One motor drives four conveyor lanes through a common shaft. Positions run along the shaft from the middle of the first lane's pulley.

- Pulleys for T10 belts, pitch diameter 133.7 mm, 36 mm wide, bore 20 with a 6 mm keyway: at 0, 480, 960 and 1,440.
- Flange bearings, bore 20, held by set screws: mounting faces at -30, 450, 930 and 1,410, each ring reaching 33.3 mm back from its face.
- The gearmotor's hollow shaft, bore 20 with a 6 mm keyway, covers 1,475 to 1,570.

The motor gives 35 N m, 60 at peak, at 70 rpm. A normal load needs up to 14 N m, shared by the lanes. Pulleys, bearings and motor are slid on from the ends, and the complete shaft drops into the conveyor from above. Indoors, dry. We need 30 a year.

All bores are 20 mm, so the shaft can stay one diameter and everything slides on. That makes it a bright C45 bar cut to 1,635 mm, from 1.7 mm beyond the outer face of the first bearing to the far end of the motor. Only the keyseats are milled.

There are five seats, 6 wide, 32 long and 3.5 deep: one under the middle of each pulley and one at 1,525 in the motor. All lie on one side, so the bar is never turned between them.

The stretch next to the motor carries the full torque. Counting only the 16.5 mm left under a keyseat, 60 N m gives about 68 MPa in shear, which C45 stands easily. The motor's key presses on the shaft with 6 kN over 3.5 x 26 mm, or 66 MPa.

Twist lets the lane farthest from the motor lag the nearest by about 0.5 mm at 14 N m.

The model, in FreeCAD:

```python
"""Drive shaft, along z from its end at the first bearing; the first pulley's middle lies at z = 65.

LANES, SHAFT_Y and GEARBOX_KEY_Y count from the machine's zero point, where that pulley is at -735.
"""

import FreeCAD as App
import Part
from FreeCAD import Vector

LANE_MID, LANE_PITCH = -15, 480
LANES = [LANE_MID + k * LANE_PITCH for k in (-1.5, -0.5, 0.5, 1.5)]
SHAFT_D, SHAFT_Y = 20, (-800, 835)
GEARBOX_KEY_Y = 790
SHAFT_KEYS = [y - SHAFT_Y[0] for y in (*LANES, GEARBOX_KEY_Y)]


def keyseat(shaft, width, length, places):
    """Seats for DIN 6885 keys on the +x side of a shaft along z."""
    x = shaft / 2 - width / 2 - 0.5
    r = width / 2
    seats = []
    for z in places:
        low, high = z - length / 2, z + length / 2
        a, b = Vector(x, -r, low + r), Vector(x, -r, high - r)
        c, d = Vector(x, r, high - r), Vector(x, r, low + r)
        outline = Part.Wire([
            Part.LineSegment(a, b).toShape(),
            Part.Arc(b, Vector(x, 0, high), c).toShape(),
            Part.LineSegment(c, d).toShape(),
            Part.Arc(d, Vector(x, 0, low), a).toShape(),
        ])
        seats.append(Part.Face(outline).extrude(Vector(width, 0, 0)))
    return seats


shaft = Part.makeCylinder(SHAFT_D / 2, SHAFT_Y[1] - SHAFT_Y[0])
for seat in keyseat(SHAFT_D, 6, 32, SHAFT_KEYS):
    shaft = shaft.cut(seat)

result = shaft
Part.show(result)
```
